Four lugs carry a removable circuit breaker on two upright racking plates. Between each lug and the steel arm on the breaker's side we need a spacer.

Take the arm's outer face as datum. The lug's M8 shank stands square to it. The racking plate is 5 mm thick, and its near face is 6.8 mm from the arm. The lug's 14 mm neck lies in a notch of that plate, open at the top: 14.3 mm wide at the rear lugs, 16 mm at the front ones. The breaker is lowered in from above, and the plate must not slip inward over the spacer.

In a short circuit the plate pushes each rear lug along the breaker's depth with 7.3 kN, 9.3 mm from the arm. At the front lugs the breaker's cover leaves an opening 25 mm high. The place is indoors and dry. Quantity: 12,000 a year.

The short circuit sets the diameter. 7.3 kN at 9.3 mm is a moment of 68 N m. A bare 8 mm shank would see 68 N m / 50 mm³ = 1,350 MPa in bending and would fold. A collar 24 mm across turns that moment into pressure under its foot: about the rim, 11 mm from the axis, the shank only has to pull with 68 / 0.011 = 6.2 kN.

The same 24 mm makes the shoulder for the racking plate. It laps even the 16 mm notch by 3 mm of flat face on each side, and it still passes the 25 mm opening in the cover.

The length of 6 mm leaves 0.8 mm to the plate, so the breaker drops in freely. Both outer edges have a 1 mm chamfer, which leads the collar past the plate. The bore is 8.1 mm for the M8 shank.

It is turned from free-cutting steel bar and zinc plated.

CAD program (CadQuery, mm):

```python
"""Lug collar. Gives the lug a wide foot, and the racking plate a shoulder on its inside."""

import cadquery as cq

LUG_COLLAR = (24, 6)


def round_piece(d, length, bore, edge):
    return (
        cq.Workplane("XY")
        .circle(d / 2)
        .extrude(length)
        .faces("|Z")
        .edges()
        .chamfer(edge)
        .faces(">Z")
        .workplane()
        .hole(bore)
    )


result = round_piece(*LUG_COLLAR, bore=8.1, edge=1)
```
